One seal has to serve both air mouths of a removable dust bin. It sits on the bin's front face; heights are from the floor, widths from the middle.

The inlet is 70 mm wide, from z 21 to 35, and the outlet 70 mm wide, from z 50 to 58. When the bin is latched, 2.7 to 3.3 mm remain between its face and the faces opposite, the latch's play included. Those surround both mouths by about 2 mm or more; from z 41 to 48 there is none.

A rubber flap in the bin's face, 65.6 mm wide from z 21.6 to 39, shuts the inlet. It swings into the bin and must find a seat on this seal when at rest. The seal holds 1 kPa against dusty air. Pushing the bin home may cost the user about 10 N from this part. 150,000 a year.

A gap that varies by 0.6 mm and a light push call for soft foam, here semi-closed EPDM. At 4 mm thick it is squeezed by 18 to 33 percent, so it stays under pressure at both ends of the range.

One piece, 78 × 42 mm, covers both mouths and is die-cut with its openings in one stroke. The outlet's opening matches its mouth. The inlet's is smaller, 62 mm wide from z 23.2 to 35, so the flap rests on 1.8 mm of foam at each side and 1.6 mm at its foot.

A third opening between the mouths only saves force. It removes 630 mm², of which the face round the inlet would press only 210 mm², or 1.7 N at 8 kPa. About 1,350 mm² of foam remains, but only some 930 mm² meets a face: 530 mm² round the inlet and 400 mm² round the outlet. That takes 7 N at a quarter's squeeze and, in proportion, about 10 N at the third that it is squeezed when the bin is pushed home. The narrowest strips are 3 mm wide, enough to cover the 2 mm edges opposite.

The part in CadQuery (millimetres):

```python
"""Bin gasket, drawn lying flat: x is the width from the middle, y the height from the floor, z the thickness."""

import cadquery as cq

MOUTH_Y, INLET_Z, OUTLET_Z = 35, (21, 35), (50, 58)
FLAP = (65.6, 21.6, 39)

GASKET_T, GASKET_HALF, GASKET_Z = 4, MOUTH_Y + 4, (19, OUTLET_Z[1] + 3)
GASKET_OPENINGS = ((FLAP[0] / 2 - 1.8, INLET_Z[0] + 2.2, INLET_Z[1]), (MOUTH_Y, INLET_Z[1] + 3, OUTLET_Z[0] - 3), (MOUTH_Y, *OUTLET_Z))  # half width, foot, top


def plate(half, foot, top, r):
    return (
        cq.Workplane("XY", origin=(0, (foot + top) / 2, 0))
        .rect(2 * half, top - foot)
        .extrude(GASKET_T)
        .edges("|Z")
        .fillet(r)
    )


result = plate(GASKET_HALF, *GASKET_Z, 2)
for y, *z in GASKET_OPENINGS:
    result = result.cut(plate(y, *z, 2))
```
